- Closes a gap in the white front cover of a mobile robot, behind and above its laser scanner.
- Datum: floor under the drive axle; y rearward, z up, x from the middle.
- The cover has a horizontal slot for the scanner. Its back wall lies from y −90 to −87. Its ceiling is at about z 307 near the scanner and 304.5 at the back.
- A 54 mm wide gap runs through the back wall, from z 263.5 up, and through the ceiling, because the cover is pulled off forward past the scanner's head. The filler stays behind and must not catch the cover.
- Scanner head: upright axis at y −235, 50 mm across at ceiling height. It needs a little room to be levelled.
- Fixing: a steel flange with its front face at y −87, with M4 nuts at x ±15, z 288.
- No load but its own weight; visible; 1,000 a year.

This is a visible blank with no load, so a light folded angle is enough: 2 mm aluminium, cut by laser and powder coated white like the cover.

It is 53 mm wide in a 54 mm gap, which leaves 0.5 mm a side for the cover to slide past. The upright leg lies against the flange from z 264 to 307.5 and takes two M4 screws in 5.2 mm holes, so it can be centred in the gap.

The other leg runs forward at ceiling height. Its front edge is cut to a 27 mm radius about the scanner's axis. That leaves 2 mm round the 50 mm head for levelling and still hides the inside of the robot.

The part in build123d (millimetres):

```python
"""Slot filler. It stays on the steel flange, and closes the gap in the front cover that the scanner's head passes through."""

import math
from build123d import *

SIDES = (1, -1)  # left, right
WIDE = {3: 3.8, 4: 5.2, 5: 6.2, 6: 7.2}  # clearance holes by thread, with room for the errors of folded sheet
SLIDE_PLAY = 0.5  # on each side, between the filler and the edge of the cover's gap
SKIN_T = 3
SLOT_BACK = -90
COLLAR_SCREW_Z = 288
LIGHT_T = 2
LIDAR_Y = -235
LIDAR_HOLE = 54
FILLER_Z, FILLER_SCREWS = (264, 307.5), [(s * 15, COLLAR_SCREW_Z) for s in SIDES]
CUT = Mode.SUBTRACT
Y = Vector(0, 1, 0)
Z = Vector(0, 0, 1)


def across(axis, at):
    """The sketch plane square to an axis, and the axis' direction. Points are (y, z) for "X", (x, z) for "Y", (x, y) for "Z"; a Plane stands for itself."""
    if axis == "Y":
        return Plane.XZ.offset(-at), Y
    plane = Plane.YZ if axis == "X" else Plane.XY if axis == "Z" else axis
    return plane.offset(at), plane.z_dir


def outline(points):
    """A polygon; a third number rounds that corner."""
    turn = sum(a[0] * b[1] - a[1] * b[0] for a, b in zip(points, [*points[1:], points[0]]))
    with BuildSketch() as sketch:
        Polygon(*[p[:2] for p in (points if turn > 0 else points[::-1])], align=None)
        for p in points:
            if len(p) > 2 and p[2]:
                fillet(sketch.vertices().sort_by_distance((p[0], p[1], 0))[0], p[2])
    return sketch.face()


def prism(axis, points, span, mode=Mode.ADD):
    """An outline extruded between two places along the axis."""
    plane, way = across(axis, min(span))
    extrude(plane * outline(points), amount=max(span) - min(span), dir=way, mode=mode)


def rounds(axis, centres, d, span, mode=Mode.ADD):
    plane, way = across(axis, min(span))
    extrude([plane * Pos(u, v) * Face(Wire.make_circle(d / 2)) for u, v in centres], amount=max(span) - min(span), dir=way, mode=mode)


def holes(axis, centres, d, span):
    rounds(axis, centres, d, span, CUT)


def shifted(line, t):
    """An open line moved t to its left, with its corner radii."""
    points = [Vector(p[0], p[1]) for p in line]
    ways = [(b - a).normalized() for a, b in zip(points, points[1:])]
    out = []
    for p, given, a, b in zip(points, line, [ways[0], *ways], [*ways, ways[-1]]):
        q = p + Z.cross(a + b) * (t / (1 + a.dot(b)))
        out.append((q.X, q.Y, given[2] - t * math.copysign(1, a.cross(b).Z)) if len(given) > 2 else (q.X, q.Y))
    return out


def fold(axis, line, t, span):
    """Sheet folded along a line of corner points, with the metal on the line's left (on its right if t is negative). Inside radius: one thickness."""
    face = [line[0]]
    for a, b, c in zip(line, line[1:], line[2:]):
        turn = (b[0] - a[0]) * (c[1] - b[1]) - (b[1] - a[1]) * (c[0] - b[0])
        face.append((*b, abs(t) * (2 if turn * t > 0 else 1)))
    face.append(line[-1])
    prism(axis, face + shifted(face, t)[::-1], span)


t, back, half = LIGHT_T, SLOT_BACK + SKIN_T, LIDAR_HOLE / 2 - SLIDE_PLAY
with BuildPart() as filler:
    fold("X", [(back, FILLER_Z[0]), (back, FILLER_Z[1]), (LIDAR_Y + half / 2, FILLER_Z[1])], t, (-half, half))
    holes("Z", [(0, LIDAR_Y)], LIDAR_HOLE, FILLER_Z)
    holes("Y", FILLER_SCREWS, WIDE[4], (back - t, back))

result = filler.part
```
